This housing passes a robot's forearm roll from the joint's gear to the forearm shells. Distances run from the joint's seam into the forearm.

- Shells: ring seat 98 mm across, from 7 to 21 mm. Ribs wedge into a groove centred at 14 mm, 2.5 mm deep, its floor 3 mm wide, its flanks 60 degrees off the radial plane. Pads bear on flats 94 mm apart, at 0 and 180 degrees. The groove has M4 threads at 30 degrees and every 60 from there, of which the shells' screws use four.
- Crossed roller bearing: outer ring 66 mm, from 6 to 14 mm. Clamp ring: four M2.5 threads on radius 35.6 mm, from 22.5 degrees. The inner ring's nut, 56.4 mm across, from 14 to 20 mm, stands still inside the turning housing.
- Torque shaft: flange 29.96 mm, ending at 40 mm with its shim; four M3 threads on radius 11.5 mm, from 45 degrees.
- Sensor tube: end 9.5 mm across, from 40 to 44 mm.
- Gauge lead: 6 mm sleeve, sideways at 28 mm and 0 degrees.
- 12 N m, 23 at the peak; about 25 N m of bending. 100 a year.

Torque enters at a small flange, and bending at a wide bearing. A cone joins the two: it runs from the ring down to a 4 mm end plate that bolts to the torque shaft. So the bearing takes the bending, and the shaft carries only the joint's torque.

I turn it from 7075-T6 bar, since it holds small threads that are loaded hard. At 100 a year a casting would save little. The cone's wall is 2.3 to 2.9 mm. Near its narrow end 23 N m gives 23,000 / (2π × 17.25² × 2.86), about 4 N/mm², so stiffness decides here.

The bearing's seat is 7 mm deep and leaves 1 mm of the ring proud for the clamp ring to press on. The clamp screws' heads are sunk 3 mm into the back. A 30 mm recess, 3 mm deep, centres the shaft's flange, and a 9.55 mm bore leaves a bond gap round the tube. The groove is turned; flats, M4 threads and the 6 mm lead hole follow.

The model, in build123d:

```python
"""Output housing forearm. z = 0 is the joint's seam, and the forearm lies toward -z."""

import math
from types import SimpleNamespace
from build123d import *

RING_R = 49
RING_FROM, RING_TO, GROOVE_AT = 7, 21, 14      # from the seam
GROOVE_DEPTH, GROOVE_FLOOR, GROOVE_FLANK = 2.5, 3, 60      # flanks lean 60 degrees from the radial plane
FLAT_DEPTH = 2                       # two flats clock each ring
RING_SCREW = SimpleNamespace(size=4, length=12, head=8.96, top=54.2, tap=5.5, drill=7, angles=range(30, 360, 60))
TAP_DRILL = {2: 1.6, 2.5: 2.05, 3: 2.5, 4: 3.3, 5: 4.2, 6: 5, 8: 6.8}
PITCH = {2: 0.4, 2.5: 0.45, 3: 0.5, 4: 0.7, 5: 0.8, 6: 1, 8: 1.25}
CLEAR = {2: 2.4, 2.5: 2.9, 3: 3.4, 4: 4.5, 5: 5.5, 6: 6.6, 8: 9}
FACE_BOLT_R, FACE_BOLTS = 35.5, 8    # only for the plain kind, with ring = 0
DOWEL = (3, 8)
DOWEL_AT = 67.5
BRAKE_BODY = 17
BRAKE_KNOB = 22
BEARING_FROM = -14
MOTOR_FROM = 17.5
TUBE_STEP = 0.25
BOARD_THICK = 1.6
STAR_THICK = 2
WAVE_FITTED = 2.5
GAUGE_HOLE = 6                       # passes the gauge lead's plug


def drive_size(**sizes):
    """A drive's sizes (radii, unless named otherwise), with the levels that follow from them. Bolt circles are (radius, count, thread, length, first angle)."""
    d = SimpleNamespace(**sizes)
    d.floor = MOTOR_FROM + 1 + d.ball[2]
    d.stator_from = d.floor + 1.5
    d.stator_to = d.stator_from + d.stator_length
    d.collar_from = d.stator_to - 4
    d.star_from = d.stator_to + 1
    d.collar_to = d.star_from - WAVE_FITTED
    d.top = d.star_from + STAR_THICK + 2.5
    d.hub_to = d.top + d.ball[2] + 0.5
    d.board = d.hub_to + 5.5
    d.face = d.board + BOARD_THICK
    d.tube_to = d.board + 9
    d.unlock = d.top + 3 + (BRAKE_BODY + BRAKE_KNOB) / 2
    d.lead = (d.stator + d.rim) / 2
    d.cover_bolts = (d.lead, 3, 2.5, 8, 30)
    return d


SMALL = drive_size(name="small", gear=14, ratio=80, rated=12, peak=23, speed=301, tube=5, tube_wall=0.75, roller=(25, 33), spline=25, flex=17.8, boss=11.5,
                   waist=6.6, seal=15, far=15, end=-44,
                   stator=25, stator_length=16, rotor=13, housing=27, rim=29.5, flange=35, ball=(7.5, 12, 5), ball_name="6802", ball_ring=8.95, brake=20.5,
                   clamp=38.5, sunk=3, spring=(9.75, 12, 0.4), tube_seal=7,
                   flex_bolts=(8.75, 6, 2.5, 12, 0), far_bolts=(11.5, 4, 3, 10, 45), spline_bolts=(22, 6, 3, 12, 0), clamp_bolts=(35.6, 4, 2.5, 16, 22.5),
                   motor_bolts=(32.2, 4, 2.5, 8, 45))
WRIST_OUTPUT_R = 39
FLANK = math.tan(math.radians(GROOVE_FLANK))


def post(place, radius, start, end):
    """A cylinder along the z of a place."""
    return Plane(place).location * Pos(0, 0, min(start, end)) * Solid.make_cylinder(radius, abs(end - start)) if isinstance(place,
            Location) else post(place.location, radius, start, end)


def turned(points, angle=360):
    """A body of revolution about z through (radius, z) points."""
    return Solid.revolve(Face(Wire.make_polygon([(r, 0, z) for r, z in points])), angle, Axis.Z)


def along(origin, way, across):
    return Plane(origin, across, way).location


def radial(place, angle, radius, level):
    """A place about the z of another, whose own z points outward."""
    return place * Rot(0, 0, angle) * along((radius, 0, level), (1, 0, 0), (0, 1, 0))


def tapped(size, depth, spare=None):
    """A blind tapped hole going down from z = 0, with the drill's run-out and point under it."""
    r, floor = TAP_DRILL[size] / 2, depth + (3 * PITCH[size] if spare is None else spare)
    return turned([(0, 1), (size / 2, 1), (size / 2, -depth), (r, -depth), (r, -floor), (0, -floor - r * 0.364)])


def face_bolts():
    return [(FACE_BOLT_R * math.cos(a), FACE_BOLT_R * math.sin(a)) for a in (2 * math.pi * k / FACE_BOLTS for k in range(FACE_BOLTS))]


def dowel_point(angle):
    return circle_of((FACE_BOLT_R, 1, angle))[0]


def circle_of(bolts):
    radius, count, *_, first = bolts
    return [(radius * math.cos(a), radius * math.sin(a)) for a in (math.radians(first + 360 * k / count) for k in range(count))]


def lathe(points):
    """Revolves a (radius, z) outline in the part being built."""
    revolve(Face(Wire.make_polygon([(r, 0, z) for r, z in points])), Axis.Z)


def through(points, diameter, start, end):
    add([post(Pos(x, y), diameter / 2, start, end) for x, y in points], mode=Mode.SUBTRACT)


def tap_holes(places, size, depth):
    add([place * tapped(size, depth) for place in places], mode=Mode.SUBTRACT)


def grooved_ring(radius, way):
    """The outline of a ring with its trapezoid groove, going away from the seam."""
    mouth = GROOVE_FLOOR / 2 + GROOVE_DEPTH * FLANK
    points = [(radius - 0.4, RING_FROM), (radius, RING_FROM + 0.4), (radius, GROOVE_AT - mouth), (radius - GROOVE_DEPTH, GROOVE_AT - GROOVE_FLOOR / 2),
              (radius - GROOVE_DEPTH, GROOVE_AT + GROOVE_FLOOR / 2),
              (radius, GROOVE_AT + mouth), (radius, RING_TO - 0.4), (radius - 0.4, RING_TO)]
    return [(r, way * z) for r, z in points]


def ring_flats(radius, way):
    add([Rot(0, 0, a) * Pos(radius - FLAT_DEPTH, -30, way * GROOVE_AT - 8) * Solid.make_box(5, 60, 16) for a in (0, 180)], mode=Mode.SUBTRACT)


def ring_threads(way):
    """Where the shells' ring screws go into the groove's floor."""
    return [radial(Location(), angle, RING_R - GROOVE_DEPTH, way * GROOVE_AT) for angle in RING_SCREW.angles]


def tap_ring(ring, way):
    if ring == RING_R:
        add([place * tapped(RING_SCREW.size, RING_SCREW.tap, RING_SCREW.drill - RING_SCREW.tap) for place in ring_threads(way)], mode=Mode.SUBTRACT)


def output_housing_outline(d, ring):
    """With ring = 0 it is plain, for a link that bolts to its face."""
    seat, inner, bore = d.roller[1], d.roller[0] + 4, d.tube - TUBE_STEP + 0.025
    plain = [(WRIST_OUTPUT_R - 0.4, -RING_FROM), (WRIST_OUTPUT_R, -RING_FROM - 0.4), (WRIST_OUTPUT_R, -RING_TO + 0.5), (WRIST_OUTPUT_R - 0.5, -RING_TO)]
    return [(seat + 0.4, -RING_FROM), *(grooved_ring(ring, -1) if ring else plain), (inner + 2.2, -RING_TO), (inner + 2.2, -RING_TO - 2),
            (d.far + 3.5, d.end + 6), (d.far + 3.5, d.end + 0.5), (d.far + 3, d.end),
            (bore + 0.4, d.end), (bore, d.end + 0.4), (bore, d.end + 4), (d.far, d.end + 4), (d.far, d.end + 7), (d.far + 1, d.end + 7.5),
            (inner, -RING_TO - 1), (inner, -17.5), (seat - 2.5, -16), (seat - 2.5, BEARING_FROM),
            (seat, BEARING_FROM), (seat, -RING_FROM - 0.4)]


GAUGE_LEAD = along((0, 0, -28), (1, 0, 0), (0, 1, 0))
d = SMALL
ring = RING_R

with BuildPart() as housing:
    lathe(output_housing_outline(d, ring))
    if ring:
        ring_flats(ring, -1)
        tap_ring(ring, -1)
    else:
        tap_holes([Pos(x, y, -RING_TO) * Rot(180, 0, 0) for x, y in face_bolts()], 3, 8.5)
        through([dowel_point(DOWEL_AT)], DOWEL[0], -RING_TO, -RING_FROM)
    through(circle_of(d.clamp_bolts), CLEAR[d.clamp_bolts[2]], -RING_TO, -RING_FROM)
    if d.sunk:
        through(circle_of(d.clamp_bolts), 5, -RING_TO, d.sunk - RING_TO)
    through(circle_of(d.far_bolts), CLEAR[d.far_bolts[2]], d.end, d.end + 4)
    add(post(GAUGE_LEAD, GAUGE_HOLE / 2, d.boss, 45), mode=Mode.SUBTRACT)

result = housing.part
```
